The housing is the middle of a servo motor's frame. It holds the stator and joins the two end shields. Sizes count from its front joint face and the shaft axis.

- Joint faces 119 mm apart. Each shield enters with a spigot 82 mm across and 5 mm long, sealed by an O-ring of 1.5 mm cord.
- Stator stack: 80 ±0.046 mm across, from 22 to 112 mm, put in from the rear. It must stay tight from 20 to 105 °C.
- A 3 mm dowel enters the stack from below, at 24 mm.
- Four M5 tie screws pass at (±40, ±24) mm.
- Outside to match the shields, which are up to 92 mm square. M6 cap heads, 10 mm across, must pass along it at (±35.4, ±35.4) mm.
- A rating plate on one side: two 2 mm rivets 65 mm apart, centred at 39 mm, 14 mm above the axis.
- Torque 12 Nm peak; heat about 130 W; coolant mist.
- 5,000 a year.

Nothing outside changes along the length, so I extrude the section in 6063, tie holes included, and saw it. Aluminium carries the heat out well and is light.

The corners are recessed by 16 mm each way, which lets the M6 heads pass with 0.35 mm to spare. The raw bore is 78.5 mm. Boring it to 79.86 mm from the rear leaves a shoulder at 22 mm, where the stack stops.

That bore is 0.14 mm tight on the stack. By 105 °C aluminium outgrows steel by 80 × 11.5e-6 × 85 = 0.078 mm; with the bore held to ±0.012 mm, the loosest pair starts at 0.082 mm and just holds. A 2.98 mm hole grips the dowel.

Each register has a step at its mouth, 1.15 mm deep and 2 mm long, which squeezes the O-ring by 23 %. The wall is thinnest there, about 1.4 mm at the recess roots. The rivet holes are blind, 4.5 mm deep, so they don't open the bore.

CAD program (build123d, mm):

```python
"""Housing.

Z runs rearward along the shaft from the front joint face, and Y points up in the motor.
Sizes named ..._X count from the motor's flange face, 25 mm in front of that joint face.
"""

import math
from build123d import *

WIDTH = 92
FLAT_W, FLAT_R, RECESS_R = 60, 2.5, 3.5
FRONT_L = 25
HOUSING_L = 119
HOUSING_X = FRONT_L
CORE_DRAFT = 1.8
LEAD_IN = 0.5
REGISTER_D = 82
REGISTER_L = 5
GLAND_DEEP = 1.15
GLAND_L = 2
TIE_AT, TIE_HOLE_D = (40, 24), 5.5
PLATE_X = 64
PLATE_UP = 14
RIVET_D = 2
RIVET_SPAN = 65
RIVET_HOLE_DEEP = 4.5
STACK_X = 47
STATOR_D = 80
SHRINK = 0.14  # half of it is left with the housing at 105 C
HOUSING_RAW_D = 78.5
STACK_PIN_HOLE_D = 2.98
STACK_PIN_Z = 2
STACK_PIN_TURN = 270


def polar(r, turn):
    return r * math.cos(math.radians(turn)), r * math.sin(math.radians(turn))


def four(u, v):
    """A place mirrored into all four quarters."""
    return [(u, v), (-u, v), (-u, -v), (u, -v)]


def radial(r, turn, z):
    """A plane r from the axis that faces outward."""
    return Plane(origin=(*polar(r, turn), z), x_dir=(0, 0, 1), z_dir=(*polar(1, turn), 0))


def outline(*corners, plane=Plane.XY):
    """A polygon through corners (u, v) or (u, v, radius)."""
    with BuildSketch(plane) as sketch:
        Polygon(*[c[:2] for c in corners], align=None)
        for u, v, radius in (c for c in corners if len(c) == 3):
            fillet(sketch.vertices().sort_by_distance((u, v, 0))[0], radius)
    return sketch.sketch


def half(*corners):
    """Half the section of a round piece: corners (radius, z)."""
    return outline(*corners, plane=Plane.XZ)


def ring_section(bore, outside, z0, z1, edge=0):
    a, b = bore / 2, outside / 2
    if not edge:
        return half((a, z0), (b, z0), (b, z1), (a, z1))
    return half((a, z0 + edge), (a + edge, z0), (b - edge, z0), (b, z0 + edge), (b, z1 - edge), (b - edge, z1), (a + edge, z1), (a, z1 - edge))


def slope(length, angle=CORE_DRAFT):
    return abs(length) * math.tan(math.radians(angle))


def drafted(d, z0, z1, angle=CORE_DRAFT):
    """A cone, d across at z0 and narrowing toward z1; it cuts the lead-in of the stack's seat."""
    with BuildPart() as part:
        revolve(half((0, z0), (d / 2, z0), (d / 2 - slope(z1 - z0, angle), z1), (0, z1)), Axis.Z)
    return part.part


def body_corners(inset=0):
    """The cross-shaped outline that housing and shields share."""
    a, b = WIDTH / 2 - inset, FLAT_W / 2 - inset
    corners = [(a, b, FLAT_R), (b, b, RECESS_R), (b, a, FLAT_R)]
    for _ in range(3):
        corners += [(-v, u, r) for u, v, r in corners[-3:]]
    return corners


def register_path(d, face, way):
    """A bored register with its O-ring step, from the mouth inward."""
    r, step = d / 2, d / 2 + GLAND_DEEP
    return [(step + 0.3, face), (step, face + way * 0.3), (step, face + way * GLAND_L), (r, face + way * GLAND_L), (r, face + way * (REGISTER_L + 0.5))]


def register_cut(d, face, way):
    path = register_path(d, face, way)
    return half((0, face), *path, (0, path[-1][1]))


with BuildPart() as part:
    with BuildSketch():
        add(outline(*body_corners()))
        Circle(HOUSING_RAW_D / 2, mode=Mode.SUBTRACT)
        with Locations(*four(*TIE_AT)):
            Circle(TIE_HOLE_D / 2, mode=Mode.SUBTRACT)
    extrude(amount=HOUSING_L)
    # Shrink seat of the stack, down to its shoulder
    revolve(ring_section(0, STATOR_D - SHRINK, STACK_X - HOUSING_X, HOUSING_L), Axis.Z, mode=Mode.SUBTRACT)
    add(drafted(STATOR_D - SHRINK + 2 * LEAD_IN, HOUSING_L - REGISTER_L - 0.5, HOUSING_L - REGISTER_L - 1.5, 45), mode=Mode.SUBTRACT)
    revolve(register_cut(REGISTER_D, 0, 1), Axis.Z, mode=Mode.SUBTRACT)
    revolve(register_cut(REGISTER_D, HOUSING_L, -1), Axis.Z, mode=Mode.SUBTRACT)
    with BuildSketch(Plane.YZ.offset(-WIDTH / 2)):
        with Locations((PLATE_UP, PLATE_X - HOUSING_X)):
            with GridLocations(0, RIVET_SPAN, 1, 2):
                Circle(RIVET_D / 2)
    extrude(amount=RIVET_HOLE_DEEP, mode=Mode.SUBTRACT)
    with BuildSketch(radial(0, STACK_PIN_TURN, STACK_X + STACK_PIN_Z - HOUSING_X)):
        Circle(STACK_PIN_HOLE_D / 2)
    extrude(amount=WIDTH, mode=Mode.SUBTRACT)

result = part.part
```
